Background: this pinion brings a servo motor's torque into a planetary gearbox. It is held by a steel hub, whose end face is the datum.

- Planets: three, 27 teeth, module 0.8, 20°, straight, on centres 18 mm from the axis. They lie from 1 to 11 mm in front of the datum.
- Each mesh needs 0.05 mm of backlash, shared equally.
- Carrier: a room 17 mm across, its floor 13.1 mm in front of the datum.
- Hub: bore 9.00 mm, 16 mm deep, 15 mm outside.
- Torque is 2.4 Nm at peak; speed is 4050 rpm.
- The hub may shift a few tenths of a millimetre along the axis.
- Grease lubrication; 2,000 a year.

The centre distance fixes 18 teeth: 2 × 18 / 0.8 − 27. Each tooth carries 2.4 / (3 × 0.0072) = 111 N, which is about 45 MPa at the root. Wear matters more, as three planets run on every tooth, so the steel is 16MnCr5, case hardened.

Gear and shank are turned in one piece and the teeth hobbed. They are thinned by 0.025 mm for half the backlash and left unground. The teeth are 12 mm wide and overlap the planets by 1 mm at each end, so the full face stays in mesh when the hub shifts.

The shank is ground 0.03 mm larger than the hub's bore and is 14 mm long. At that fit and a friction of 0.1 it holds about 37 Nm, so it needs no key. The 12.4 mm tooth root is larger than the shank, so the hob can run out past the teeth.

CAD program (build123d, mm):

```python
"""Sun. The hub's end face, the datum, lies at z = 12; the teeth stand in front of it, toward z = 0, and the shank runs into the hub."""

import math
from build123d import *

tight = 0.03  # interference of a press fit


def polar(r, angle):
    return (r * math.cos(math.radians(angle)), r * math.sin(math.radians(angle)))


module, pressure_angle = 0.8, 20
sun_teeth = 18
thinning = 0.025  # off each tooth: the flanks stay as hobbed and hardened, which gives the gearbox's output 12 arcmin of play, where honed ones would give 3
sun_w, sun_shank_d, sun_shank_len = 12, 9, 14
sun_outside = [(module * (sun_teeth + 2), 0, 0.3), (module * (sun_teeth + 2), sun_w, 0.3), (sun_shank_d + tight, sun_w), (sun_shank_d + tight, sun_w + sun_shank_len, 0.5)]


def outlines(outside, inside=None):
    """The outer and the inner line of a turned piece as (diameter, z), with their chamfers cut."""
    inside = inside or [(0, outside[0][1]), (0, outside[-1][1])]
    ring = [*outside, *inside[::-1]]
    cut = []
    for k, (d, z, *size) in enumerate(ring):
        ends = [(d, z)]
        if size:
            ways = [Vector((other[0] - d) / 2, other[1] - z).normalized() * size[0] for other in (ring[k - 1], ring[(k + 1) % len(ring)])]
            ends = [(d + 2 * way.X, z + way.Y) for way in ways]
        cut.append(ends)
    return [p for ends in cut[:len(outside)] for p in ends], [p for ends in cut[len(outside):] for p in ends][::-1]


def half_section(outside, inside=None):
    outer, inner = outlines(outside, inside)
    with BuildSketch(Plane.XZ) as half:
        Polygon(*[(d / 2, z) for d, z in [*outer, *inner[::-1]]], align=None)
    return half.sketch


def flanks(teeth, inner, outer, thinner):
    """For each tooth, the points of its rising and its falling involute flank. The first tooth lies on x."""
    pitch_r = module * teeth / 2
    base_r = pitch_r * math.cos(math.radians(pressure_angle))
    involute = lambda r: math.tan(math.acos(base_r / r)) - math.acos(base_r / r)
    half = lambda r: math.degrees((math.pi * module / 2 - thinner) / (2 * pitch_r) + involute(pitch_r) - involute(max(r, base_r)))
    first = max(inner, base_r)
    radii = [inner] * (inner < base_r) + [first + (outer - first) * (k / 6) ** 1.3 for k in range(7)]
    return [([polar(r, 360 * k / teeth - half(r)) for r in radii], [polar(r, 360 * k / teeth + half(r)) for r in radii[::-1]]) for k in range(teeth)]


def toothed(teeth, z=0):
    with BuildSketch(Plane.XY.offset(z)) as face:
        with BuildLine():
            for k, (up, down) in enumerate(teeth):
                for flank in (up[-7:], down[:7]):
                    Spline(*flank)
                Line(up[-1], down[0])
                Polyline(*down[6:], *teeth[(k + 1) % len(teeth)][0][:-6])
        make_face()
    return face.sketch


def spur(teeth):
    return toothed(flanks(teeth, module * (teeth / 2 - 1.25), module * (teeth / 2 + 1.05), thinning))


with BuildPart() as sun:
    extrude(spur(sun_teeth), amount=sun_w, dir=(0, 0, 1))
    with BuildSketch(Plane.XY.offset(sun_w)):
        Circle(sun_shank_d / 2 + 1)
    extrude(amount=sun_shank_len)
    revolve(half_section(sun_outside), Axis.Z, mode=Mode.INTERSECT)

result = sun.part
```
